200 a year, two for each overhead carrier. The hoist's drum shaft runs in a flange bearing unit at each side of the frame, and the frame's side plate, 6 mm steel, is too thin to hold the unit's screws. Your part goes between the two and gives them hold.

Measure from the shaft's axis. The bearing unit covers 148 mm lengthwise and 80 mm in height. Its two M14 screws stand 58.5 mm either side of the axis and reach 14.5 mm past its seat. The side plate has clearance holes behind them.

The shaft is lifted into the frame from below, with 45 mm collars on it, through a slot 56 mm wide in the side plate that ends in a half round about the axis. Your part must leave that way open. The shaft loads the unit with up to 1.5 kN, up or down.

The job is thread depth. In the 6 mm side plate an M14 screw would have less than half its diameter of thread. A 12 mm pad gives 12 mm, and the screws' last 2.5 mm run into the clearance holes behind.

S235 welds to the side plate and is coated with the frame. At this volume laser cutting and tapping need no tooling.

The pad is 160 × 90, so the 148 × 80 unit stays 5 to 6 mm inside its outline. The slot repeats the side plate's: 56 wide, open at the bottom, with its half round centred on the shaft. The 45 mm collars pass with 5.5 mm on each side. The corners are rounded to 10, so the weld can run round them.

The model, in CadQuery:

```python
"""Bearing pad."""

import cadquery as cq

SHAFT_SLOT = 56
PAD, UNIT_BOLTS = (160, 90, 12), 117  # UCFL206: two M14 bolts at these centres


def make_bearing_pad():
    return (
        cq.Workplane("XY")
        .box(*PAD, centered=(True, True, False))
        .edges("|Z")
        .fillet(10)
        .faces(">Z")
        .workplane(origin=(0, 0, PAD[2]))
        .pushPoints([(0, -PAD[1])])
        .slot2D(2 * PAD[1] + SHAFT_SLOT, SHAFT_SLOT, 90)
        .cutThruAll()
        .pushPoints([(UNIT_BOLTS / 2, 0), (-UNIT_BOLTS / 2, 0)])
        .hole(14)
    )


result = make_bearing_pad()
```
